Two upright side plates of a small tracked robot need holding apart, and the bars that do it also carry the electronics.

- The plates' inner faces are 354 mm apart. Each has one 6.6 mm hole per bar, for an M6 screw that reaches 15 mm into the bar.
- An equipment panel fixes with M5 screws 110 mm either side of the middle, on the front face or the underside.
- Smaller units fix to the rear face with M5 screws, up to 122 mm from the middle.
- All these units must be adjustable sideways at assembly, without new holes.
- The panel with its battery weighs about 5 kg.
- Dry, dusty surroundings. Three bars a year.

Adjustable fixings on several faces point to T-slot profile: M5 slot nuts go wherever the panel or a unit needs them. A plain tube would need a hole for each position. A 25 mm square 6063-T6 section with 6.5 mm slots is a stock size, so the only work is at the ends.

The bar is sawn to 354 mm, and its length sets the distance between the plates. The 5 mm core hole is tapped M6, 18 mm deep at both ends, which takes the screws' 15 mm with 3 mm to spare. The threads end 159 mm from the middle, well outside the furthest fixing at 122 mm.

One central screw at each end doesn't stop the bar from turning by itself. The panel does that once it is screwed on.

The part in CadQuery (millimetres):

```python
"""Cross member."""

import cadquery as cq

PROFILE, SLOT_W, SLOT_LIP, PROFILE_CORE = 25, 6.5, 2.2, 5  # 25-series T-slot profile, core hole for M6
SLOT_ROOM = [(8.7, 7), (4.5, 2.8)]  # the slot's flank: from the profile's axis, and to each side
END_THREAD = 18
TRACK_X = 257.5
CHANNEL_W = 101
CHANNEL_IN = TRACK_X - CHANNEL_W / 2
TUBE_W = 25
PLATE_T = 5
PLATE_OUT = CHANNEL_IN - TUBE_W
PLATE_IN = PLATE_OUT - PLATE_T


def profile_points(size=PROFILE, slot=SLOT_W, lip=SLOT_LIP, room=SLOT_ROOM):
    """The outline of a T-slot profile, once round."""
    a = size / 2
    half = [(a, 1 - a), (a, -slot / 2), (a - lip, -slot / 2), (a - lip, -room[0][1]), *[(x, -y) for x, y in room]]
    face = half + [(x, -y) for x, y in reversed(half)]
    return [point for turn in range(4) for point in [((x, y), (-y, x), (-x, -y), (y, -x))[turn] for x, y in face]]


def profile(start, end):
    return (
        cq.Workplane("XY", origin=(0, 0, start))
        .polyline(profile_points())
        .close()
        .moveTo(0, 0)
        .circle(PROFILE_CORE / 2)
        .extrude(end - start)
    )


def cross_member(half):
    return (
        profile(-half, half)
        .faces(">Z")
        .workplane(origin=(0, 0, 0))
        .hole(6, END_THREAD)
        .faces("<Z")
        .workplane(origin=(0, 0, 0))
        .hole(6, END_THREAD)
    )


result = cross_member(PLATE_IN)
```
